Design the middle case of a splash-exposed steering servo, 50,000 a year: gears above its floor, motor and board below. Datum: case centre, servo underside (mm).

Seams: cap z 4.7, its 17x37.1 lip entering 1.3; cover z 26.4; 0.9 cord seals each. Screws: 1.7, at (±7.2, ±17.25). Chassis opening: 20.5x41.

Output, y 10.1: bearing bore 6, z 25.1–27.6, 190 N sideways; hub radius 6.5 from z 25.1, wheel 8.43 from 26.6.

Centre insert, y −0.9: 3.54x2, top z 23.8, under a 7.65 radius wheel.

Second gear, y −10.05: 1.185 journal, z 27.1–29.6; its bell, bore 7.6, hangs to z 24.9, radius 7.65.

Motor, y −9.75: 17x16, face z 21, boss 5, M1.6 screws at x ±5.5, pinion top z 25.

Potentiometer, y 10.1: 10 square, 6.5 deep, face z 22.6, 3 mm shaft, screw y 2.85.

Board: 17x18.3, y 9.3, top z 9.4.

Everything loads from above or below, so the case is injection moulded in PA6-GF30 and drawn from both ends. Half a degree of draft takes it from 20 x 40.1 mm at the top to 20.4 x 40.5 mm at the bottom, which still passes the opening. The 17 mm motor leaves walls of 1.5 mm.

The floor is 1.4 mm thick, and 1 mm under the first wheel. A bridge under it makes 3 mm at the motor, of which 2 mm remain under the sunk screw heads. A 5.99 mm spigot carries the output bearing and is bored 3.2 mm for the potentiometer's shaft. At 190 N it sees about 12 MPa in bending.

A tower covers the motor pinion and ends in a post, reamed to 1.2 mm for the second gear. Its side is cut away so that the first wheel drops in, which leaves only 0.7 mm beside the bore.

On top, a 0.8 mm lip locates the cover. The groove round it is 0.65 mm deep and squeezes the cord by 28%.

The part in FreeCAD (millimetres):

```python
"""Middle case."""

import math
import FreeCAD as App
import Part
from FreeCAD import Vector

WIDTH, LENGTH, CORNER_R = 20, 40.1, 1  # at the upper seam; 20.4 x 40.5 at the lower, for the standard servo's 20.5 x 41 opening
LOWER_SEAM = 4.7
UPPER_SEAM = 26.4
DRAFT = 0.5  # of the tall moulded walls
SLOPE = math.tan(math.radians(DRAFT))
FLARE = SLOPE * (UPPER_SEAM - LOWER_SEAM)  # a side, down the middle case
ROOT_R = 0.4
LEAD = 0.3
SMALL_LEAD = 0.2
LIP_INSET, LIP_T, LIP_H, LIP_R, LIP_PLAY = 1.5, 0.8, 1.3, 1.3, 0.2
LIP_END = 0.7  # the lip ends this far before each screw's axis, and is broken where a wheel comes near
SEAL_W = 1.15
SEAL_DEPTH = 0.65
CRUSH_R, CRUSH, CRUSH_OFFSET = 0.4, 0.03, 1.3  # eight ribs centre the upper piece on the lip, without play
SCREW_INSET = 2.8
SCREW_X, SCREW_Y = WIDTH / 2 - SCREW_INSET, LENGTH / 2 - SCREW_INSET
CORNERS = [(sx * SCREW_X, sy * SCREW_Y) for sy in (-1, 1) for sx in (-1, 1)]
SCREW_HOLE = 1.8
SCREW_PILOT = 1.35
POST_R = 1.9
TIP_ROOM = 0.5


class Teeth:
    def __init__(self, count, module, shift, topping=0):
        self.count = count
        self.module = module
        self.shift = shift
        self.topping = topping  # turned off tips that would be too pointed

    @property
    def pitch_r(self):
        return self.module * self.count / 2

    @property
    def tip_r(self):
        return self.pitch_r + self.module * (1 + self.shift) - self.topping


MOTOR_PINION, WHEEL_1 = Teeth(9, 0.3, 0.5, topping=0.03), Teeth(50, 0.3, -0.5)  # the finest module that the shop hobs
PINION_1, WHEEL_2 = Teeth(11, 0.3, 0.5), Teeth(50, 0.3, -0.5)
OUTPUT_WHEEL = Teeth(26, 0.6, 0.05)
OUTPUT_Y, OUTPUT_CENTRES = 10.1, 11
CENTRE_Y = OUTPUT_Y - OUTPUT_CENTRES
FAR_Y = CENTRE_Y - PINION_1.pitch_r - WHEEL_2.pitch_r  # the second gear's axis
MOTOR_Y = CENTRE_Y - WHEEL_1.pitch_r - MOTOR_PINION.pitch_r
WHEEL_1_Z = 23.8
WHEEL_2_Z = 24.9
STUB_2_H = 2
BELL_H = 6.7
PINION_2_Z = WHEEL_2_Z + BELL_H - STUB_2_H
GEAR_ROOM = 0.2
POST_ROOM = 0.18
INSERT_D = 3.5
INSERT_H = 2
INSERT_BOSS_R = 2.75
FOOT_BORE = 1.2
END_PLAY = 0.2  # of whatever lies between two mouldings
DECK_INSERT_Z = WHEEL_1_Z - INSERT_H
OUTPUT_Z = 25.1
LOWER_BEARING = (6, 10, 2.5)
BEARING_PLAY = 0.01  # on the journal, on the spigot and in the cover: they go together by hand
SPIGOT_D = LOWER_BEARING[0] - BEARING_PLAY
RIB_T = 1
DECK_UNDER, DECK_Z, RECESS_Z, MOTOR_Z, BRIDGE_W = 22.6, 24, 23.6, 21, 5.4
TOWER_R, TOWER_Z, CHAMBER_Z, TOWER_POST_R = 3.5, 26.4, 25.3, 1.9
PEDESTAL_R, PEDESTAL_Z, LAND_R, POT_HOLE, DECK_RIB_T, DECK_RIB_Y = 5.5, 24.8, 3.4, 3.2, 1.2, 1.8
MOTOR_PLAY, PARTITION_Y, POT_FENCE_H, LEDGE_X, LEDGE_W, LEDGE_YS = 0.05, -4, 2.5, 7.7, 1.2, (5, 13)
MOTOR_D = 17
MOTOR_BOSS_D = 5
MOTOR_SCREW_X = 5.5
MOTOR_SCREW_HOLE, MOTOR_SCREW_BORE, MOTOR_SCREW_Z = 1.8, 3.6, 23
POT_W = 10
POT_H = 6.5
POT_TAB_T = 0.8
POT_TAB_Y = -7.25
POT_PLAY = 0.05
POT_SCREW_L = 6
POT_BOSS_R = 2.1
POT_TAB_Z = DECK_UNDER - POT_H
BOARD_T = 0.8
BOARD_Z = 8.6
UP = Vector(0, 0, 1)


def edges_at(shape, z):
    """The edges that lie flat at height z."""
    return [e for e in shape.Edges if abs(e.CenterOfMass.z - z) < 0.01]


def outline(z, inset=0.0, radius=CORNER_R):
    """The case's plan at height z, drawn in by inset."""
    x, y = WIDTH / 2 - inset - radius, LENGTH / 2 - inset - radius
    arcs = [Part.makeCircle(radius, Vector(cx, cy, z), UP, start, start + 90)
            for cx, cy, start in ((x, y, 0), (-x, y, 90), (-x, -y, 180), (x, -y, 270))]
    edges = []
    for arc, following in zip(arcs, arcs[1:] + arcs[:1]):
        edges += [arc, Part.makeLine(arc.Vertexes[-1].Point, following.Vertexes[0].Point)]
    return Part.Wire(edges)


def lip_outline(z, grow=0.0):
    return outline(z, LIP_INSET - grow, LIP_R + grow)


def discs(z, radius, height, *centres):
    """Cylinders that run up from z, or down if height is negative."""
    way = Vector(0, 0, math.copysign(1, height))
    return [Part.makeCylinder(radius, abs(height), Vector(x, y, z), way) for x, y in centres]


def drafted_discs(z, radius, height, *centres):
    """Like discs, but narrowing away from z."""
    way = Vector(0, 0, math.copysign(1, height))
    end_r = radius - SLOPE * abs(height)
    return [Part.makeCone(radius, end_r, abs(height), Vector(x, y, z), way) for x, y in centres]


def bars(z, width, length, height, *centres):
    """Boxes that run up from z, or down if height is negative."""
    low = min(z, z + height)
    return [Part.makeBox(width, length, abs(height), Vector(x - width / 2, y - length / 2, low)) for x, y in centres]


def drafted_bars(z, width, length, height, *centres):
    """Like bars, but narrowing away from z."""
    pieces = []
    for x, y in centres:
        ends = []
        for end_z, inset in ((z, 0), (z + height, SLOPE * abs(height))):
            dx, dy = width / 2 - inset, length / 2 - inset
            corners = [(-dx, -dy), (dx, -dy), (dx, dy), (-dx, dy), (-dx, -dy)]
            ends.append(Part.makePolygon([Vector(x + cx, y + cy, end_z) for cx, cy in corners]))
        pieces.append(Part.makeLoft(ends, True, True))
    return pieces


def lip(seam, foot):
    """A lip's outside, from foot up past the seam, with its lead-in."""
    top = seam + LIP_H
    block = Part.Face(lip_outline(foot)).extrude(Vector(0, 0, top - foot))
    block = block.makeChamfer(LEAD, edges_at(block, top))
    size = 2 * (SCREW_INSET + LIP_END)
    case_corners = [(sx * WIDTH / 2, sy * LENGTH / 2) for sx in (-1, 1) for sy in (-1, 1)]
    return block.cut(bars(seam, size, size, LIP_H, *case_corners))


def lip_gaps(seam, radius, y):
    """What a lip leaves free for a round part at (0, y), to be cut away."""
    gap = 2 * math.sqrt(radius ** 2 - (WIDTH / 2 - LIP_INSET - LIP_T) ** 2) + LIP_T
    return discs(seam, radius, LIP_H, (0, y)) + bars(seam, WIDTH, gap, LIP_H, (0, y)) + bars(seam, gap, WIDTH, LIP_H, (0, y))


def crush_ribs(seam, top):
    """Two to a corner, where the screw's post backs the lip."""
    reach = SCREW_INSET - LIP_INSET + CRUSH_R - CRUSH
    centres = [(math.copysign(SCREW_X + dx, x), math.copysign(SCREW_Y + dy, y)) for x, y in CORNERS for dx, dy in ((reach, -CRUSH_OFFSET), (-CRUSH_OFFSET, reach))]
    return drafted_discs(top, CRUSH_R + SLOPE * (top - seam), seam - top, *centres)


def seal_groove(seam):
    """The room for a case ring, to be cut away."""
    down = Vector(0, 0, -SEAL_DEPTH)
    return Part.Face(lip_outline(seam, SEAL_W)).extrude(down).cut(Part.Face(lip_outline(seam)).extrude(down))


def turned(*corners):
    """A turned piece, from the (radius, z) corners of its half section."""
    points = [Vector(r, 0, z) for r, z in corners]
    return Part.Face(Part.makePolygon(points + points[:1])).revolve(Vector(0, 0, 0), UP, 360)


def socket(mouth, diameter, depth, lead=LEAD):
    """A flat-bottomed hole with a lead-in chamfer, to be cut away. It runs up from its mouth, or down if depth is negative."""
    r = diameter / 2
    hole = turned((0, 0), (r + lead, 0), (r, math.copysign(lead, depth)), (r, depth), (0, depth))
    return hole.translated(Vector(*mouth))


def pocket(z, inset, radius, depth):
    """A moulded room with draft and a rounded floor, to be cut away. It runs up from its plan, or down if depth is negative."""
    shrink = SLOPE * abs(depth)
    room = Part.makeLoft([outline(z, inset, radius), outline(z + depth, inset + shrink, radius - shrink)], True, True)
    return room.makeFillet(ROOT_R, edges_at(room, z + depth))


def motor_chamber():
    """Pilots the motor's boss, and goes on into the tower round its pinion."""
    r = (MOTOR_BOSS_D + MOTOR_PLAY) / 2
    room = turned((0, MOTOR_Z), (r + LEAD, MOTOR_Z), (r, MOTOR_Z + LEAD), (r - SLOPE * (CHAMBER_Z - MOTOR_Z), CHAMBER_Z), (0, CHAMBER_Z))
    return room.translated(Vector(0, MOTOR_Y, 0))


output, centre, far, motor = (0, OUTPUT_Y), (0, CENTRE_Y), (0, FAR_Y), (0, MOTOR_Y)
lip_top, post_z, board_top = UPPER_SEAM + LIP_H, LOWER_SEAM + LIP_H, BOARD_Z + BOARD_T + END_PLAY
pocket_r, reach = MOTOR_D / 2 + MOTOR_PLAY, WIDTH - 2 * RIB_T
pot_screw, motor_screws = (0, OUTPUT_Y + POT_TAB_Y), [(-MOTOR_SCREW_X, MOTOR_Y), (MOTOR_SCREW_X, MOTOR_Y)]
case = Part.makeLoft([outline(LOWER_SEAM, -FLARE, CORNER_R + FLARE), outline(UPPER_SEAM)], True, True)
case = case.fuse(lip(UPPER_SEAM, UPPER_SEAM)).removeSplitter()
case = case.cut(seal_groove(UPPER_SEAM))

# Gear side: every gear drops straight in
case = case.cut(pocket(lip_top, LIP_INSET + LIP_T, CORNER_R, DECK_Z - lip_top))
posts = Part.makeCompound(discs(DECK_Z, POST_R, lip_top - DECK_Z, *CORNERS)).common(lip(UPPER_SEAM, DECK_Z))
case = case.fuse(posts.Solids).removeSplitter()
for radius, y in ((OUTPUT_WHEEL.tip_r + POST_ROOM, OUTPUT_Y), (WHEEL_1.tip_r + GEAR_ROOM, CENTRE_Y), (WHEEL_2.tip_r + GEAR_ROOM, FAR_Y)):
    case = case.cut(lip_gaps(UPPER_SEAM, radius, y))
case = case.cut(discs(DECK_Z, WHEEL_2.tip_r + GEAR_ROOM, UPPER_SEAM - DECK_Z, far))
deck = discs(DECK_Z, TOWER_R, TOWER_Z - DECK_Z, far)
deck += drafted_discs(TOWER_Z, TOWER_POST_R, PINION_2_Z - TOWER_Z, far)
deck += discs(DECK_Z, PEDESTAL_R, PEDESTAL_Z - DECK_Z, output)
ribs = [(0, OUTPUT_Y + side * DECK_RIB_Y) for side in (-1, 1)]  # they carry the output's tooth force to the side walls
deck += bars(DECK_Z, WIDTH - 2 * LIP_INSET - LIP_T, DECK_RIB_T, PEDESTAL_Z - DECK_Z, *ribs)
rib_l = LENGTH / 2 - LIP_INSET - LIP_T / 2 - OUTPUT_Y
deck += bars(DECK_Z, DECK_RIB_T, rib_l, PEDESTAL_Z - DECK_Z, (0, OUTPUT_Y + rib_l / 2))
deck += discs(PEDESTAL_Z, LAND_R, OUTPUT_Z - PEDESTAL_Z, output)
case = case.fuse(deck).removeSplitter()
case = case.cut(discs(RECESS_Z, WHEEL_1.tip_r + GEAR_ROOM, PINION_2_Z - RECESS_Z, centre))
spigot = Part.makeCylinder(SPIGOT_D / 2, LOWER_BEARING[2], Vector(*output, OUTPUT_Z))
spigot = spigot.makeChamfer(LEAD, edges_at(spigot, OUTPUT_Z + LOWER_BEARING[2]))
case = case.fuse(spigot).removeSplitter()

# Motor and board side
case = case.cut(pocket(LOWER_SEAM, LIP_INSET - LIP_PLAY, LIP_R + LIP_PLAY, DECK_UNDER - LOWER_SEAM))
grow = SLOPE * (DECK_UNDER - post_z)
case = case.fuse(drafted_discs(DECK_UNDER, POST_R + 2 * grow, post_z - DECK_UNDER, *CORNERS)).removeSplitter()
case = case.fuse(crush_ribs(LOWER_SEAM, DECK_UNDER)).removeSplitter()
# the wall between motor and board
grow = 2 * SLOPE * (DECK_UNDER - BOARD_Z)
wall = drafted_discs(DECK_UNDER, pocket_r + RIB_T + grow / 2, BOARD_Z - DECK_UNDER, motor)[0]
wall = wall.common(drafted_bars(DECK_UNDER, reach + 2, LENGTH / 2, BOARD_Z - DECK_UNDER, (0, PARTITION_Y + LENGTH / 4))[0])
wall = wall.fuse(drafted_bars(DECK_UNDER, reach, RIB_T + grow, BOARD_Z - DECK_UNDER, (0, PARTITION_Y + (RIB_T + grow) / 2))).removeSplitter()
case = case.fuse(wall).removeSplitter()
case = case.cut(Part.makeCone(pocket_r + SLOPE * (MOTOR_Z - post_z), pocket_r - SLOPE * (DECK_UNDER - MOTOR_Z), DECK_UNDER - post_z, Vector(*motor, post_z)))
under = bars(MOTOR_Z, reach, BRIDGE_W, DECK_UNDER - MOTOR_Z, motor)  # the motor seats on this bridge
under += discs(MOTOR_Z, TOWER_R, DECK_UNDER - MOTOR_Z, motor)
under += discs(MOTOR_Z, INSERT_BOSS_R, DECK_UNDER - MOTOR_Z, centre)
ledge_l = WIDTH / 2 - LIP_T - LEDGE_X
ledges = [(side * (LEDGE_X + ledge_l / 2), y) for side in (-1, 1) for y in LEDGE_YS]
under += drafted_bars(DECK_UNDER, ledge_l, LEDGE_W, board_top - DECK_UNDER, *ledges)
fence_x = POT_W / 2 + POT_PLAY + RIB_T / 2
under += bars(DECK_UNDER, RIB_T, POT_W / 2, -POT_FENCE_H, (-fence_x, OUTPUT_Y - RIB_T), (fence_x, OUTPUT_Y - RIB_T))
under += drafted_discs(DECK_UNDER, POT_BOSS_R, POT_TAB_T - POT_H, pot_screw)
case = case.fuse(under).removeSplitter()

# Holes
case = case.cut(motor_chamber())
case = case.cut(socket((*far, PINION_2_Z), FOOT_BORE, CHAMBER_Z - PINION_2_Z, SMALL_LEAD))
case = case.cut(socket((*centre, RECESS_Z), INSERT_D, DECK_INSERT_Z - RECESS_Z))
case = case.cut(discs(DECK_UNDER, POT_HOLE / 2, OUTPUT_Z + LOWER_BEARING[2] - DECK_UNDER, output))
case = case.cut(discs(DECK_Z, MOTOR_SCREW_HOLE / 2, MOTOR_Z - DECK_Z, *motor_screws))
case = case.cut(discs(DECK_Z, MOTOR_SCREW_BORE / 2, MOTOR_SCREW_Z - DECK_Z, *motor_screws))
case = case.cut(socket((*pot_screw, POT_TAB_Z + POT_TAB_T), SCREW_PILOT, POT_SCREW_L + TIP_ROOM - POT_TAB_T))
case = case.cut(discs(UPPER_SEAM, SCREW_HOLE / 2, LIP_H, *CORNERS))
case = case.cut([Part.makeCone(SCREW_HOLE / 2 + SLOPE * (UPPER_SEAM - post_z), SCREW_HOLE / 2, UPPER_SEAM - post_z, Vector(*corner, post_z)) for corner in CORNERS])

result = case.removeSplitter()
Part.show(result)
```
